- 100 a year of the upper front shell of a benchtop instrument, 203 mm wide with 18 mm roof corners.
- Datum: x from the centre, y back from the bulkhead, z up from the bench. The roof is at z 492 at y 0 and falls 2.3° to the back.
- Steel cover, 1.52 mm thick, outside flush with the hood: the seam runs back at z 170 to y 213, turns up with a 25 mm radius and crosses the roof at y 242. No liquid may pass it.
- Front fascia: a lip reaches back to y 10 under the hood, its sides at x ±98.2 and its top at z 486.8 under foam tape.
- Two bag hooks, 28 mm wide, pivot at x ±83.5, y 69.5, z 471.2. They lie flush, reach 67 mm below the pivot and are swung out by a fingertip. Each carries up to 3 N.
- Hook housings bond inside at x ±97.5, with level tops 40 mm long at z 484.
- Wiped with 70% ethanol.

Hook pockets, a stepped seam and rounded corners in one shell suit casting. Polyurethane in a soft mould gives them without a steel tool, which 100 a year would not repay. The shell is then painted.

- **Seam.** A tongue 15 mm wide and 2.2 mm thick runs along the whole edge. The cover lies on it, and the bond closes the joint there. The tongue is set in by 1.8 mm: the cover's 1.52 mm and 0.28 mm for the adhesive, which would otherwise lift the cover out of flush. It starts at the front edge, at y 0.4. If it began at y 12, behind the fascia's lip, the 0.4 mm gap between cover and hood would be open to the inside over 11.6 mm on both sides, and liquid could run in. Ahead of y 12 it is only 1.2 mm thick, to clear the lip as the hood comes down.
- **Wall.** It is 4 mm thick, but only 3 mm over the first 12 mm. There the fascia's lip slides under with 0.3 mm at each side; a 4 mm wall would hit it.
- **Front edge.** A rib 3 mm thick and 9 mm deep, wall included, just behind the lip, stiffens this free edge.
- **Hook slots.** They are 28.8 mm wide, 0.4 mm clear on each side of the hook. They run 8 mm past its lower end, with a bevel, so that a fingertip gets behind it.
- **Housing seats.** The roof falls 1.6 mm over a housing's 40 mm, so a thickened seat makes up the difference.

The part in FreeCAD (millimetres):

```python
"""Hood."""

import math

import FreeCAD as App
import Part
from FreeCAD import Vector

HALF = 101.5
SEAM = 170
TOP = 492
DEPTH = 383
CORNER = 18
ROOF_FALL = 2.3
GAP = 0.4
ROOF = App.Placement(Vector(0, 0, TOP), App.Rotation(Vector(1, 0, 0), 90 - ROOF_FALL))
SKIN = 1.52
BOND = 0.28  # adhesive between the tongue and the cover
HOOD_T, HOOD_LENGTH, HOOD_LEAN, HOOD_R = 3, 242, 5.5, 25
LAP, RIB_Y, RIB_H = 15, 12, 9  # the hood's tongue under the cover, and the rib behind its front edge
WALL = 4
HOOK_Y = 69.5
HOOK_W = 28
HOOK_L = 67
NOTCH = 8
HOUSING_W = 40
HOUSING_BACK = 21.5
HOOKS = [
    App.Placement(
        Vector(s * (HALF - CORNER), HOOK_Y, TOP - CORNER - HOOK_Y * math.tan(math.radians(ROOF_FALL))),
        App.Rotation(Vector(0, 0, 1), 90 - 90 * s) * App.Rotation(Vector(1, 0, 0), 90),
    )
    for s in (-1, 1)
]


def rounded(points, radii):
    """The face of a polygon, with a radius for each corner (0 keeps it sharp)."""
    corners = []
    for i, (p, r) in enumerate(zip(points, radii)):
        a = (points[i - 1] - p).normalize()
        b = (points[(i + 1) % len(points)] - p).normalize()
        half = a.getAngle(b) / 2
        if r:
            reach = r / math.tan(half)
            middle = p + (a + b).normalize() * (r / math.sin(half) - r)
            corners.append((p + a * reach, middle, p + b * reach))
        else:
            corners.append((p, None, p))
    edges = []
    for i, (start, middle, end) in enumerate(corners):
        edges.append(Part.LineSegment(corners[i - 1][2], start).toShape())
        if middle is not None:
            edges.append(Part.Arc(start, middle, end).toShape())
    return Part.Face(Part.Wire(edges))


def arch(t, skin=0):
    """Sides and roof, from skin to t deep, longer than the case."""
    outer, inner = HALF - skin, HALF - t
    points = [
        (outer, -TOP), (outer, -skin), (-outer, -skin), (-outer, -TOP),
        (-inner, -TOP), (-inner, -t), (inner, -t), (inner, -TOP),
    ]
    radii = [0, CORNER - skin, CORNER - skin, 0, 0, CORNER - t, CORNER - t, 0]
    section = rounded([Vector(x, y, 30) for x, y in points], radii)
    return section.extrude(Vector(0, 0, -DEPTH - 60)).transformed(ROOF.toMatrix())


def hood_side(front, grow):
    """What the hood takes of the case behind front, seen from the side."""
    above, knee = (ROOF.multVec(Vector(0, v, -HOOD_LENGTH - grow)) for v in (10, -CORNER))
    heel = knee.y - (knee.z - SEAM + grow) * math.tan(math.radians(HOOD_LEAN))
    points = [(front, SEAM - grow), (heel, SEAM - grow), (knee.y, knee.z), (above.y, above.z), (front, TOP + 10)]
    side = rounded([Vector(-HALF - 1, y, z) for y, z in points], [0, HOOD_R + grow, 0, 0, 0])
    return side.extrude(Vector(2 * HALF + 2, 0, 0))


def housing_seat():
    """Level seat for the housing, which drains to the outside."""
    face, r, z = CORNER - WALL, CORNER - 1.5, -HOUSING_W / 2
    up = Vector(0, 0, 1)
    outer = Part.ArcOfCircle(Part.Circle(Vector(0, 0, z), up, r), math.asin(4 / r), math.pi / 2)
    inner = Part.ArcOfCircle(Part.Circle(Vector(0, -1.2, z), up, face), math.asin((4 + 1.2) / face), math.pi / 2)
    back = Part.makePolygon([
        outer.EndPoint,
        Vector(-HOUSING_BACK, r, z),
        Vector(-HOUSING_BACK, face - 1.2, z),
        inner.EndPoint,
    ])
    foot = Part.LineSegment(inner.StartPoint, outer.StartPoint)
    section = Part.Face(Part.Wire([outer.toShape()] + back.Edges + [inner.toShape(), foot.toShape()]))
    return section.extrude(Vector(0, 0, HOUSING_W))


# it thickens the wall behind the rib, and runs on as a tongue that is bonded under the cover
lining = arch(WALL, SKIN + BOND).common(hood_side(RIB_Y, LAP))
# from the front edge to just inside the lining, the tongue is thinner, to clear the fascia's lip
tongue = arch(HOOD_T, SKIN + BOND).common(Part.makeBox(2 * HALF + 2, RIB_Y, TOP, Vector(-HALF - 1, GAP, SEAM - LAP)))
rib = arch(RIB_H).common(Part.makeBox(2 * HALF + 2, HOOD_T, TOP, Vector(-HALF - 1, RIB_Y, SEAM)))
hood = arch(HOOD_T).common(hood_side(GAP, 0))
hood = hood.fuse([lining, tongue, rib]).removeSplitter()

seat = housing_seat()

# with a bevelled finger notch below
width = HOOK_W + 2 * GAP
low = -HOOK_L - NOTCH
slot = rounded(
    [
        Vector(CORNER, low, -width / 2),
        Vector(CORNER, low, width / 2),
        Vector(CORNER, low + 110, width / 2),
        Vector(CORNER, low + 110, -width / 2),
    ],
    [3, 3, 3, 3],
)
cuts = [
    slot.extrude(Vector(-CORNER - 11.5, 0, 0)),
    Part.makeCylinder(CORNER + GAP, width, Vector(0, 0, -width / 2)),
    slot.translated(Vector(0, -2, 0)).extrude(Vector(-1, 1, 0).normalize() * HOOD_T),
]

for hook in HOOKS:
    hood = hood.fuse(seat.transformed(hook.toMatrix())).removeSplitter()
    for tool in cuts:
        hood = hood.cut(tool.transformed(hook.toMatrix()))

result = hood.removeSplitter()
Part.show(result)
```
